Three circuit boards have to hang on the back of a robot's aluminium post, which is 80 mm wide with T-slots for M5 nuts 20 mm either side of its middle. One board is 200 × 80 mm with six M3 holes, three along each long edge. The other two are 128 × 76 with one at each corner. All holes lie 4.5 mm in from the edges. Each smaller board passes heat from its underside through a soft pad, 96 × 20 mm and 9 thick, that wants squeezing by 1 mm; together they give about 8 W at worst. The frame's ground wire needs an M3 stud. There is room for 300 mm of width and 200 of height. Air inside can reach 45 °C. Quantity: 20 a year.

The support is also the heat sink, so it is aluminium. A flat sheet of 5052, 2 mm thick, is laser-cut with no folds. With the small boards side by side above the large one, 270 × 170 mm holds all three with a few millimetres to spare.

The boards cover most of the sheet's back and the post 80 mm of its front, which leaves about 0.043 m² open to the air. At roughly 6 W/m²K, for bare metal in still air, 8 W warms the sheet by some 31 K, to 76 °C in the hottest air. The post draws off some heat besides, so the boards can live with that.

Fourteen 4.2 mm holes take pressed-in standoffs. Standoffs 10 mm long, flush with the front, leave 8 mm behind the boards, and that squeezes the 9 mm pads by the 1 mm they want. Four 5.5 mm holes, 40 mm apart across and 120 in height, fix the tray to the post. Their screws lie under the boards, so the tray goes on first. A 3 mm hole beside the large board takes the ground stud.

The model, in build123d:

```python
"""Electronics tray, drawn in the robot's frame: x forward, y to its left, z up from the floor. The post's back is at x = -12, its middle at y = 0."""

import math
from build123d import *

X = Vector(1, 0, 0)
Y = Vector(0, 1, 0)
SIDES = (1, -1)  # left, right
thin_t = 2
mast_x = 8
mast_d = 40
slot_pitch = 40
mast_back = mast_x - mast_d / 2
mast_slot_y = slot_pitch / 2
tray_z = 470
tray_w = 270
tray_h = 170
power_board, motor_board, board_margin = (200, 80), (128, 76), 4.5
power_board_z, motor_board_y, motor_board_z = 430, 67, 515
standoff_hole = 4.2
stud_at = (-115, 414)
CLEAR = {2: 2.4, 2.5: 2.9, 3: 3.4, 4: 4.5, 5: 5.5, 6: 6.6, 8: 9}


def outline(points):
    """A face in XY through points (x, y), or (x, y, radius) at a rounded corner."""
    spots, corners = [Vector(*p[:2]) for p in points], []
    for k, (point, here) in enumerate(zip(points, spots)):
        if len(point) < 3:
            corners.append([here])
            continue
        back, on = (spots[k - 1] - here).normalized(), (spots[(k + 1) % len(spots)] - here).normalized()
        half, r = math.radians(back.get_angle(on)) / 2, point[2]
        corners.append([here + back * r / math.tan(half), here + (back + on).normalized() * (r / math.sin(half) - r), here + on * r / math.tan(half)])
    edges = []
    for corner, following in zip(corners, corners[1:] + corners[:1]):
        if len(corner) == 3:
            edges.append(Edge.make_three_point_arc(*corner))
        if (following[0] - corner[-1]).length > 1e-6:
            edges.append(Edge.make_line(corner[-1], following[0]))
    face = Face(Wire(edges))
    return face if face.normal_at().Z > 0 else -face


def oblong(x0, x1, y0, y1, r=0):
    return outline([(x, y, r) if r else (x, y) for x, y in ((x0, y0), (x1, y0), (x1, y1), (x0, y1))])


def prism(face, axis, start, end):
    """A sketch extruded along an axis. The sketch lies in (y, z) for X, in (x, z) for Y and in (x, y) for Z."""
    plane = Plane.YZ if axis is X else Plane.XZ if axis is Y else Plane.XY
    return Solid.extrude(Pos(axis * start) * (plane * face), axis * (end - start))


def rod(start, way, d, length):
    return Solid.make_cylinder(d / 2, length, Plane(start, z_dir=way))


def cut(*tools):
    add(list(tools), mode=Mode.SUBTRACT)


def drill(points, way, d, depth):
    cut(*(rod(p, way, d, depth) for p in points))


def board_holes(size):
    return [(u * (size[0] / 2 - board_margin), v * (size[1] / 2 - board_margin)) for u in ((1, 0, -1) if size[0] > 150 else SIDES) for v in SIDES]


boards = [("Power board", power_board, 0, power_board_z), ("Wheel board", motor_board, -motor_board_y, motor_board_z), ("Arm board", motor_board, motor_board_y, motor_board_z)]
standoffs = [(y + u, z + v) for _, size, y, z in boards for u, v in board_holes(size)]
tray_screws = [(s * mast_slot_y, tray_z + dz) for s in SIDES for dz in (-60, 60)]

with BuildPart() as p:
    add(prism(oblong(-tray_w / 2, tray_w / 2, tray_z - tray_h / 2, tray_z + tray_h / 2, 6), X, mast_back - thin_t, mast_back))
    drill([(mast_back, y, z) for y, z in tray_screws], -X, CLEAR[5], thin_t)
    drill([(mast_back, y, z) for y, z in standoffs], -X, standoff_hole, thin_t)
    drill([(mast_back, *stud_at)], -X, 3, thin_t)  # for an M3 clinch stud

result = p.part
```
